Between a pair of thrust bearings and the lock nut that tightens them, something has to carry the nut's force past a fixed cover. It turns with the ball screw at 300 rev/min.

Heights are from the screw's shoulder. The bearings reach up to 12 mm; their inner rings are 6 mm in the bore and 9.6 mm outside. The cover has a 13 mm hole and ends at 17.8 mm, and its screw heads reach 20.8 mm, 9.2 mm or more from the axis. The screw's journal is 6 mm thick, with an M6 x 0.75 thread from 18 to 28.5 mm. The lock nut is 7 mm high with its collar, and 11.6 mm wide over its corners.

The drive's thrust, up to 380 N, comes on top of the nut's force. A tilted ring would bend the journal. Ten a year, in dry air.

A plain sleeve does it, 8 mm long. The nut then sits at 20 mm, 2.2 mm above the cover, and ends at 27 mm, still on the thread. Its foot lies 0.8 mm lower than the tops of the screw heads, but its corners turn 3.4 mm inside them.

The outside is 9 mm, so it presses on the inner ring only and clears the cover's hole by 2 mm all round. The 6.1 mm bore slides over journal and thread.

It is turned from 303 stainless bar, which bears the nut's turning face better than aluminium would. The section is π/4 x (9² - 6.1²) = 34 mm², so 380 N of thrust adds 11 MPa. The bore is reamed and both ends are faced, because their squareness decides whether the bearings are pulled up straight.

CAD program (CadQuery, mm):

```python
"""Spacer. Its lower end, at z = 0, lies on the bearings, 12 mm above the screw's shoulder."""

import cadquery as cq

LOOSE = 0.2  # half of this is the bore's play on the journal
THRUST_BORE = 6
SPACER_D = 9
SPACER_L = 8

result = (
    cq.Workplane("XY")
    .circle(SPACER_D / 2)
    .circle((THRUST_BORE + LOOSE / 2) / 2)
    .extrude(SPACER_L)
)
```
